Sizes count forward from the face that stops the piston, z 0.
- Job: close the front of a 16 mm air cylinder, carry and seal its rod, stop the piston.
- Housing: 16 mm bore to z 9.2, a 30 degree cone to Ø16.9 at z 10, then Ø17. A 17 x 1 circlip bears at z 11.4.
- Air enters through the bore's wall between z 2 and 4.5 and must reach the piston.
- Rod Ø8, in a bush 8 x 10 x 5. Rod seal 8 x 11.5 x 3, fitted from the front; spanner flats on the rod come back to z 10, and the seal must stay behind them by at least 1 mm.
- O-ring 13 x 1.5 in the bore.
- The piston's cushion, Ø14.5 with a 7 mm hole, lands with 950 N. Pressure 10 bar.
- Yearly need: 3,000.

Bush, seal and O-ring must share 11.4 mm of length, and the rod's flats push the seal inwards. The cap is turned from 6061-T6 bar and anodised; pilot, bush seat and seal gland are cut in one chucking, so they run true to each other.

From the piston side there is an 8.6 mm eye in a 0.8 mm wall, then the bush seat to z 5.8 and the 11.5 mm seal gland to z 9. The thin wall only spans the step from 8.6 to 10 mm. Outside it the cushion lands on solid metal.

The seal snaps in past a 10.7 mm rim, helped by a cone that opens to 11.9 mm. The O-ring groove, 13.6 mm in diameter, lies round the gland with 1.05 mm of wall between them.

The first 4.7 mm are only 15 mm in diameter, which leaves a 0.5 mm gap all round for the air. A 16.8 mm flange lies between the housing's cone and the circlip.

CAD program (CadQuery, mm):

```python
"""Front cap. The face that stops the piston lies on z = 0."""

import math
import cadquery as cq

BREAK = 0.3  # usual edge chamfer
RAMP = math.tan(math.radians(30))  # slope of a lead-in that a seal passes
STROKE = 80
BORE = 16
BODY_L = 118
CAP_SEAT = 17
CLIP_SLOT = 1.1
FRONT_LAND = 4.5
REAR_STOP = 7  # inner face of the rear cap
FRONT_SHOULDER = 111
PISTON_L = 14
FRONT_STOP = REAR_STOP + PISTON_L + STROKE
CAP_D, CAP_FLANGE, CAP_EDGE = BORE - 0.06, 16.8, 0.2
CAP_CONE_L = (CAP_FLANGE - CAP_D) / 2 / RAMP
CAP_GROOVE, CAP_GROOVE_W = 13.6, 2
FRONT_GROOVE_Z = 7.7
FRONT_CAP_L, FRONT_FLANGE_Z = BODY_L - FRONT_LAND - CLIP_SLOT - FRONT_STOP, FRONT_SHOULDER - FRONT_STOP
CAP_NOSE, CAP_NOSE_L = 15, 4.7  # the air passes round the nose
NOSE_CONE_L = (CAP_D - CAP_NOSE) / 2 / RAMP
CAP_EYE, CAP_WALL = 8.6, 0.8  # the cushion lands on this wall, and the bush lies behind it
ROD_BUSH_OD, ROD_BUSH_L = 10, 5  # short wrapped bush of ISO 3547 section, drawn as fitted; it lets the seal lie clear of the rod's flats when the cushion gives
ROD_SEAL_OD = 11.5
GLAND_L = 3.2
GLAND_Z = CAP_WALL + ROD_BUSH_L
GLAND_EYE, GLAND_MOUTH = 10.7, 11.9  # the rod seal snaps in from outside, behind this rim
GLAND_CONE_L = (GLAND_MOUTH - GLAND_EYE) / 2 / RAMP


def lathe(*points):
    """A half section (radius, z), revolved about z."""
    return cq.Workplane("XZ").polyline(points).close().revolve(360, (0, 0, 0), (0, 1, 0))


def ring_groove(z):
    """The O-ring groove of a cap."""
    z0, z1 = z - CAP_GROOVE_W / 2, z + CAP_GROOVE_W / 2
    return lathe((CAP_GROOVE / 2, z0), (CAP_SEAT, z0), (CAP_SEAT, z1), (CAP_GROOVE / 2, z1))


nose, pilot, flange = CAP_NOSE / 2, CAP_D / 2, CAP_FLANGE / 2
eye, bush, seal = CAP_EYE / 2, ROD_BUSH_OD / 2, ROD_SEAL_OD / 2
rim, mouth = GLAND_EYE / 2, GLAND_MOUTH / 2

# stepped bore, from the piston side to the gland mouth
bore = lathe(
    (0, 0), (eye + CAP_EDGE, 0), (eye, CAP_EDGE), (eye, CAP_WALL),
    (bush, CAP_WALL), (bush, GLAND_Z - BREAK), (bush + BREAK, GLAND_Z),
    (seal, GLAND_Z), (seal, GLAND_Z + GLAND_L), (rim, GLAND_Z + GLAND_L),
    (rim, FRONT_CAP_L - GLAND_CONE_L), (mouth, FRONT_CAP_L), (0, FRONT_CAP_L),
)

cap = (
    lathe(
        (0, 0), (nose, 0), (nose, CAP_NOSE_L), (pilot, CAP_NOSE_L + NOSE_CONE_L),
        (pilot, FRONT_FLANGE_Z - CAP_CONE_L), (flange, FRONT_FLANGE_Z),
        (flange, FRONT_CAP_L), (0, FRONT_CAP_L),
    )
    .faces("<Z or >Z").edges().chamfer(CAP_EDGE)
    .cut(ring_groove(FRONT_GROOVE_Z))
    .cut(bore)
)

result = cap
```
